Each microscope has two eyepieces, so 8,000 of these are needed a year. The part closes the eye end and clamps the lenses.

- Datum: the barrel shoulder that rests on the microscope's tube; heights run toward the eye.
- Barrel: 30 mm across up to 19.6 mm, then a 26 x 0.5 mm outside thread from 20.6 to 23.4 mm, with a 20 mm bore for the lenses.
- Eye lens: 20 mm across. Its outer face is domed with a radius of 18.3 mm, its rim ends at 24.4 mm and its crown at 27.3 mm. Another lens and a spacer below it are held by pressure on this lens alone.
- Leave at least 16 mm of clear view, and keep spectacles off the glass.
- Tightened by hand; touched by faces and wiped with ethanol.

A fine thread and a true lens seat make this a turned part. Anodised aluminium is light and stands skin and ethanol.

The ring screws over the barrel's thread. Inside, the edge of an 18.4 mm opening meets the lens's dome at 24.86 mm and presses the whole stack down. A round edge on a dome also centres the lens.

The ring's lower end is then at 20 mm, still 0.4 mm above the barrel's shoulder. Without that gap it could bottom on the barrel first and leave the lenses loose.

From the seat the opening widens to 21.5 mm at the top, so it doesn't cut off slanting views. The top is at 28.5 mm, about 1.2 mm above the lens's crown. Curved spectacles set that height: a front of 66 mm radius, as on many plus lenses, dips 10.75² / (2 x 66) = 0.9 mm into the opening and still clears the crown by 0.3 mm. A top at 28 mm would keep flat spectacles off the glass, but would be 0.2 mm too low for such a front. The outer top edge is rounded by 0.8 mm. A shallow groove runs round the outside.

The part in OpenSCAD (millimetres):

```openscad
// Eye ring.

$fn = 96;

d = 30.6;     // outside diameter
top = 28.5;   // keeps curved spectacles off the lens
round_r = 0.8;  // rounding of the top outer edge

// Section of (diameter, z) corners
profile = [
    [26, 20], [d, 20], [d, 23], [30, 23], [30, 23.8], [d, 23.8],
    for (a = [0 : 5 : 90])
        [d - 2 * round_r * (1 - cos(a)), top - round_r * (1 - sin(a))],
    [21.5, top], [18.4, 25.4], [18.4, 24.86],
    [25.4, 24.86], [25.4, 23.8], [26, 23.8]
];

// Revolves a section of (diameter, z) corners about z.
module turn(profile) {
    rotate_extrude()
        polygon([for (p = profile) [p[0] / 2, p[1]]]);
}

turn(profile);
```
